On top of a robot's camera mast, a square tube of 40 mm with 5 mm walls and outer corners of 4 mm radius, sits a box whose 5 mm floor has a 30 mm hole for cables; its underside lies 4 mm above the tube's end. The part between them holds the box square on the tube: it carries about 5 kg centred 195 mm higher, jolted sideways with 1 g, and 9 N m of twist from the turning camera. Cables also enter the tube from 40 mm below its end, so that stretch must stay free, and the joint has to come apart for service; 40 a year, outdoors.

Twist is best taken by the tube's own shape. The collar has a square socket, 40.1 mm wide and 16 mm deep, so 9 N m goes through the flats and not through screws. A 4 mm floor, with a 30 mm hole for the cables, rests on the tube's end and sets the box's height.

A jolt gives 5 × 9.81 × 0.195 = about 10 N m. The socket takes it as roughly 1 kN near its upper and lower edges, spread over the 32 mm of flat between the tube's corners.

Two countersunk M5 screws come in from opposite sides and thread into the tube's walls; they keep the collar from lifting. Four M5 threads on a 72 mm circle take the box, whose screws are reached from inside it.

The outside is round, 90 mm across and 20 mm high, so the collar is turned from 6061 bar, and only the socket is milled. It ends 16 mm below the tube's top, clear of the cables.

The part in FreeCAD (millimetres):

```python
"""Pan collar. Z is the height above the floor: the tube ends at 1312, and the box stands at 1316."""

import math
import FreeCAD as App
import Part
from FreeCAD import Vector

SUNK_HEAD = 2.24  # ISO 10642: head diameter over thread diameter
INNER_STAGE_SIZE = 40
INNER_STAGE_TOP = 1312
PAN_BOX_Z = (1316, 1398)
PAN_COLLAR_H = 20

# M5 screws
THREAD = 5
PITCH = 0.8
CLEAR = 5.5


def polar(r, angle, z=0):
    return Vector(r * math.cos(math.radians(angle)), r * math.sin(math.radians(angle)), z)


def rounded_square(size, corner, start, end):
    block = Part.makeBox(size, size, end - start, Vector(-size / 2, -size / 2, start))
    upright = [e for e in block.Edges if abs(e.BoundBox.ZLength - (end - start)) < 1e-3]
    return block.makeFillet(corner, upright)


top = PAN_BOX_Z[0]
low = top - PAN_COLLAR_H

# Turned body, with its section in the YZ plane
section = Part.makePolygon([
    Vector(0, 15, low),
    Vector(0, 45 - 2, low),
    Vector(0, 45, low + 2),
    Vector(0, 45, top),
    Vector(0, 15 + 1, top),
    Vector(0, 15, top - 1),
    Vector(0, 15, low),
])
collar = Part.Face(section).revolve(Vector(0, 0, 0), Vector(0, 0, 1), 360)
collar = collar.cut(rounded_square(INNER_STAGE_SIZE + 0.1, 3.5, low, INNER_STAGE_TOP))

# Clearance holes, countersunk from sink above the seat
seat = 89.2 / 2
grip = 24.6
sink = 0.6
rim = SUNK_HEAD * THREAD / 2
for angle in (0, 180):
    outward = polar(1, angle)
    depth = grip + 0.3
    collar = collar.cut(Part.makeCylinder(CLEAR / 2, depth, polar(seat - depth, angle, top - 11), outward))
    collar = collar.cut(Part.makeCone(0, rim + sink, rim + sink, polar(seat - rim, angle, top - 11), outward))

# Blind radial bore
collar = collar.cut(Part.makeCylinder(6.5 / 2, 8, polar(45 - 7, -66, top - 6), polar(1, -66)))

# Blind threads with the tap drill's run-out
length = 12
grip = 5
depth = math.ceil(length - grip + 1.5 * PITCH)
run_out = depth + 2 * PITCH
for k in range(4):
    angle = 45 + k * 360 / 4
    collar = collar.cut(Part.makeCylinder(THREAD / 2, depth + 0.1, polar(72 / 2, angle, top - depth)))
    collar = collar.cut(Part.makeCylinder((THREAD - PITCH) / 2, run_out, polar(72 / 2, angle, top - run_out)))

result = collar.removeSplitter()
Part.show(result)
```
